A crank turns a gripper through 90°, and an air cylinder holds it against an adjustable stop at either end. This part carries those two stops. Datum: the shaft's axis for x and z; y from the inner face of the shaft's bearing block.

- Bearing block: y -38 to 0, x -11 to 10, flat underside at z -11. M4 threads in it at x 0, y -24 and -14, 5 mm deep, where they open into the shaft's bore.
- Crank: y 0.3 to 9. At one end of its swing a square flank stands at x -20, at the other at x 20, both below the shaft. In between, its corner sweeps down to z -28.
- Stops press 16.5 mm below the axis, with about 60 N.
- Each end is set separately by hand, within a few millimetres.
- 500 a year.

The stops must stand either side of the crank while the only place to bolt on is beside it. The block is therefore a T with two lugs, milled from 6061, 12 mm high.

The stem fits under the bearing block. A channel 2 mm deep and 21.08 mm wide straddles that block's 21 mm, which keeps both stops square to the crank without pins. Two M4 × 10 screws hold it from below, with their heads sunk 5 mm; M4 × 12 would jam the shaft.

The crossbar of the T is 7 mm thick and ends 2.3 mm short of the crank's side. From it the lugs reach past the crank at x 23 to 30, so each stands 3 mm outside the crank's end position. An M4 set screw with a lock nut runs through each lug and covers that gap.

At a lug's root 60 N × 6.7 mm acts on 12 × 7² / 6 = 98 mm³, about 4 MPa. Each lug is tapped from its own end, and the block is tumbled, then painted with the channel and the threads masked. The bearing block stays bare where the channel straddles it: 0.05 mm of paint on each wall would already fill the 0.08 mm of play.

CAD program (build123d, mm):

```python
"""Stop block. The brief's datum lies at x 380, y -98, z 74 here; the axes point the same way."""

import math
from collections import namedtuple
from build123d import *

PLAY = 0.04
CLEARANCE = {2: 2.4, 2.5: 2.9, 3: 3.4, 4: 4.5, 5: 5.5, 6: 6.6, 8: 9}
COUNTERBORE = {2: 4.4, 2.5: 5.2, 3: 6.5, 4: 7.8, 5: 9.5, 6: 11, 8: 14}
CAP, BUTTON, COLLARED, SUNK = "ISO4762", "ISO7380", "ISO 7380-2", "ISO10642"
HEAD = {CAP: {2: 3.8, 2.5: 4.5, 3: 5.5, 4: 7, 5: 8.5, 6: 10, 8: 13}, BUTTON: {3: 5.7, 4: 7.6}, COLLARED: {3: 6.9, 4: 9.4}, SUNK: {3: 6.72}}
Screws = namedtuple("Screws", "kind d length axis spots seat way")


def grid(us, vs):
    return tuple((u, v) for u in us for v in vs)


def pair(half, middle=0):
    return middle - half, middle + half


def rect(us, vs, r=0):
    """Corners (u, v, radius) of a rectangle."""
    return (us[0], vs[0], r), (us[1], vs[0], r), (us[1], vs[1], r), (us[0], vs[1], r)


def symmetric(*right):
    """Corners of an outline from those of its right half, listed upward."""
    return (*right, *((-u, *rest) for u, *rest in reversed(right) if u))


BRACKET_ARM = -98
SWING_AXIS = (380, 74)
CRANK_Y = (-97.7, -89)
SWING_BLOCK = (11, 10)
SWING_STOP, SWING_STOP_SCREW, STOP_LUG, STOP_BLOCK_Z = (sum(CRANK_Y) / 2, SWING_AXIS[1] - 16.5), (4, 16), (23, 30), (53, 65)
STOP_BLOCK_SCREWS = Screws(CAP, 4, 10, "z", grid([SWING_AXIS[0]], (-122, -112)), SWING_AXIS[1] - SWING_BLOCK[0] - 5, 1)
WAY = {"x": Vector(1, 0, 0), "y": Vector(0, 1, 0), "z": Vector(0, 0, 1)}
HERE = Location()


def point(axis, u, v, h):
    """The point h along an axis, with (u, v) on the other two in their order."""
    return Vector({"x": (h, u, v), "y": (u, h, v), "z": (u, v, h)}[axis])


def frame(origin, z, x=None):
    return Location(Plane(origin, x_dir=x, z_dir=z))


UP = (Align.CENTER, Align.CENTER, Align.MIN)


def outline(axis, corners, h, inset=0):
    """A sketch across an axis at h, through counter-clockwise corners (u, v) or (u, v, radius), moved in by inset."""
    spots, turns = [Vector(c[0], c[1]) for c in corners], []
    for k, corner in enumerate(corners):
        come, go = (spots[k] - spots[k - 1]).normalized(), (spots[(k + 1) % len(spots)] - spots[k]).normalized()
        angle = math.atan2(come.cross(go).Z, come.dot(go))
        inward = Vector(-(come + go).Y, (come + go).X).normalized()
        tip = spots[k] + inward * (inset / math.cos(angle / 2))
        r = max(corner[2] - math.copysign(1, angle) * inset, 1) if len(corner) > 2 and corner[2] else 0
        leg = r * abs(math.tan(angle / 2))
        middle = tip + inward * math.copysign(r / math.cos(angle / 2) - r, angle)
        turns.append([point(axis, p.X, p.Y, h) for p in (tip - come * leg, middle, tip + go * leg)])
    edges = []
    for k, (start, middle, end) in enumerate(turns):
        last = turns[k - 1][2]
        if (start - last).length > 1e-5:
            edges.append(Edge.make_line(last, start))
        if (end - start).length > 1e-5:
            edges.append(Edge.make_three_point_arc(start, middle, end))
    return Face(Wire(edges))


def boss(axis, corners, a, b, inset=0, mode=Mode.ADD):
    extrude(outline(axis, corners, min(a, b), inset), amount=abs(b - a), dir=WAY[axis], mode=mode)


def pocket(axis, corners, a, b, inset=0):
    boss(axis, corners, a, b, inset, Mode.SUBTRACT)


def posts(axis, spots, d, a, b, at=HERE, mode=Mode.ADD):
    with Locations(*[at * frame(point(axis, u, v, min(a, b)), WAY[axis]) for u, v in spots]):
        Cylinder(d / 2, abs(b - a), align=UP, mode=mode)


def holes(axis, spots, d, a, b, at=HERE):
    posts(axis, spots, d, a, b, at, Mode.SUBTRACT)


def chamfered(profile):
    """Points (r, z) of a turned profile that is given as (diameter, z) or (diameter, z, chamfer)."""
    spots, points = [Vector(p[0] / 2, p[1]) for p in profile], []
    for k, corner in enumerate(profile):
        near = (spots[k - 1], spots[(k + 1) % len(spots)])
        points += [spots[k] + (p - spots[k]).normalized() * corner[2] for p in near] if len(corner) > 2 else [spots[k]]
    return [(p.X, p.Y) for p in points]


def turned(profile, at=HERE, mode=Mode.ADD):
    revolve(at * outline("y", chamfered(profile), 0), Axis.Z.located(at), mode=mode)


def cleared(screws, to, sunk_from=None, at=HERE):
    """Clearance holes from under the heads, counterbored or countersunk where the heads are let in."""
    holes(screws.axis, screws.spots, CLEARANCE[screws.d], screws.seat, to, at)
    if sunk_from is not None:
        holes(screws.axis, screws.spots, COUNTERBORE[screws.d], sunk_from, screws.seat, at)
    if screws.kind == SUNK:
        head = HEAD[SUNK][screws.d]
        for place in screw_places(screws, at):
            turned([(0, 0), (head, 0), (0, -head / 2)], place, Mode.SUBTRACT)


def screw_places(screws, at=HERE):
    return [at * frame(point(screws.axis, u, v, screws.seat), WAY[screws.axis] * -screws.way) for u, v in screws.spots]


(x, z), (near, far), (behind, ahead), stem = SWING_AXIS, STOP_LUG, SWING_BLOCK, 15
back, bar, face, tip = STOP_BLOCK_SCREWS.spots[0][1] - 6, BRACKET_ARM - 9, BRACKET_ARM - 2, CRANK_Y[1]
plan = symmetric((stem, back, 2), (stem, bar, 6.5), (far, bar, 2), (far, tip), (near, tip), (near, face, 2.1))
with BuildPart() as block:
    boss("z", [(x + u, *rest) for u, *rest in plan], *STOP_BLOCK_Z)
    pocket("y", rect((x - behind - PLAY, x + ahead + PLAY), (z - behind, z)), back, face)
    cleared(STOP_BLOCK_SCREWS, z, STOP_BLOCK_Z[0])
    holes("x", [SWING_STOP], SWING_STOP_SCREW[0], *pair(far, x))

result = block.part
```
